Two identical screw valves in a torch shut off acetylene at 0.5 bar and oxygen at 8 bar. Design their spindle. Distances run outward from the seat's edge.

The seat is a sharp-edged 2.5 mm hole in brass. The port round it is threaded M10 × 1 from 1.5 mm outward. A gland screwed into the same thread has its inner end at 8.6 and its outer at 19, with a 6.5 mm bore. Two 4 × 1.5 O-rings must seal the stem in that bore and keep the handle from creeping.

The valve opens by 1.5 mm and must not screw out. As the seat beds in, the spindle must be able to go 1.6 mm deeper and still shut. A handle with a 4.25 mm square hole, 3.7 mm thick, is held on by an M4 lock nut. Fingers put in up to 0.5 N m. We use 3,000 a year.

The spindle must slide on rubber, resist corrosion and stay harder than its seat, so I turn it from stainless 303 and mill the square.

The tip is a 60° cone. It meets the 2.5 mm edge in a line, which seals with little torque.

The M10 thread lies from 3.1 to 7.1 when shut. That leaves 1.6 mm in front for bedding in, and 1.5 mm behind before it meets the gland, which is the open stop.

The stem is 6.45 mm, with ring grooves 4.1 mm across at 11.6 and 15. Both rings stay in the gland's bore when the valve is open and when the seat is fully bedded. At a groove, 0.5 N m gives 16 × 500 / (π × 4.1³) = 37 MPa.

The 4.2 mm square starts at 20.6, so the handle too can sink 1.6 mm before touching the gland. It ends at 24.1, 0.2 mm short of the handle's outer face, so the M4 nut clamps the handle.

The part in build123d (millimetres):

```python
"""Spindle."""

import math
from typing import NamedTuple
from build123d import *

X, Y, Z = Vector(1, 0, 0), Vector(0, 1, 0), Vector(0, 0, 1)
RUNNING = 0.05
VALVE_L = 15
VALVE_LIFT, VALVE_RESERVE, SQUARE = 1.5, 1.6, 4.2  # a seat may bed in by the reserve before the handle meets its gland
RING_SEAT = 1.2
RING_GROOVE_W = 2.1
PORT_THREAD = 10
STEM_BORE = 6.5


def place(at, along=Z, spin=0):
    """A location whose z points along a direction."""
    along = Vector(along).normalized()
    across = Y if abs(along.X) > 0.99 else X - along * along.X
    return Plane(origin=tuple(at), x_dir=across, z_dir=along).location * Rot(0, 0, spin)


def outline(points, plane=Plane.XY):
    """A sketch through corners (u, v) or (u, v, radius)."""
    if sum(a[0] * b[1] - b[0] * a[1] for a, b in zip(points, [*points[1:], points[0]])) < 0:
        points = points[::-1]
    with BuildSketch() as sketch:
        Polygon(*[p[:2] for p in points], align=None)
        for u, v, *radius in points:
            if radius and radius[0]:
                fillet(sketch.vertices().sort_by_distance((u, v, 0))[0], radius[0])
    return sketch.sketch.moved(plane.location)


def panel(u0, u1, v0, v1, radius=0):
    return [(u0, v0, radius), (u1, v0, radius), (u1, v1, radius), (u0, v1, radius)]


def revolved(points):
    """A solid of revolution about z through (radius, z)."""
    with BuildPart() as part:
        revolve(outline(points, Plane.XZ), Axis.Z)
    return part.part


def cut_holes(holes):
    for hole in holes:
        r = (hole.d - hole.pitch) / 2
        point = r * math.tan(math.radians(31)) * (hole.kind in ("drill", "tap"))
        if hole.kind == "sink":
            wall = [(r, 0)]
        elif hole.pitch:
            wall = [(hole.d / 2, 0), (hole.d / 2, hole.thread), (r, hole.thread), (r, hole.depth)]
        else:
            wall = [(r, 0), (r, hole.depth)]
        add(revolved([(0, 0), *wall, (0, hole.depth + point)]).moved(place(hole.at, hole.along)), mode=Mode.SUBTRACT)


class Turned(NamedTuple):
    """A round piece along z: outside and inside as (radius, z) with z rising, grooves as (radius, from, to)."""
    outside: list
    inside: list = []
    grooves: list = []
    holes: list = []


def stepped(start, *steps, edge=0.4, inside=False):
    """A contour from steps (diameter, end) or (diameter, end, chamfer); free corners are chamfered."""
    points, way = [], -1 if inside else 1
    for k, (d, end, *own) in enumerate(steps):
        r, size = d / 2, own[0] if own else edge
        rises = [way * (r - steps[j][0] / 2) if 0 <= j < len(steps) else size * 2 for j in (k - 1, k + 1)]
        first, last = (size if rise > size else 0 for rise in rises)
        points += [(r - way * first, start), (r, start + first)] if first else [(r, start)]
        points += [(r, end - last), (r - way * last, end)] if last else [(r, end)]
        start = end
    return points


def ring_groove(radius, z):
    return radius, z - RING_GROOVE_W / 2, z + RING_GROOVE_W / 2


def turn(piece):
    ends = piece.inside[::-1] or [(0, piece.outside[-1][1]), (0, piece.outside[0][1])]
    revolve(outline([*piece.outside, *ends], Plane.XZ), Axis.Z)
    for radius, start, end in piece.grooves:
        revolve(outline(panel(radius, 40, start, end), Plane.XZ), Axis.Z, mode=Mode.SUBTRACT)
    cut_holes(piece.holes)


STEM_GROOVE_R = STEM_BORE / 2 - RING_SEAT
GLAND_Z = (8.6, VALVE_L + 4)
SQUARE_Z = (GLAND_Z[1] + VALVE_RESERVE, GLAND_Z[1] + VALVE_RESERVE + 3.5)
SPINDLE_END = SQUARE_Z[1] + 6
STEM_RINGS_Z, SPINDLE_THREAD_Z = (11.6, 15), (1.5 + VALVE_RESERVE, GLAND_Z[0] - VALVE_LIFT)
SPINDLE = Turned([(0.5, -1.3), *stepped(1.3, (4, SPINDLE_THREAD_Z[0], 0), (PORT_THREAD, SPINDLE_THREAD_Z[1]), (STEM_BORE - RUNNING, SQUARE_Z[1], 0), (4, SPINDLE_END), edge=0.5)],
                 grooves=[*[ring_groove(STEM_GROOVE_R, z) for z in STEM_RINGS_Z], (1.5, SQUARE_Z[1], SQUARE_Z[1] + 1.2)])
blank = SPINDLE

with BuildPart() as part:
    turn(blank)
    with BuildSketch(Plane.XY.offset(SQUARE_Z[0])):
        Circle(5)
        Rectangle(SQUARE, SQUARE, mode=Mode.SUBTRACT)
    extrude(amount=12, mode=Mode.SUBTRACT)

result = part.part
```
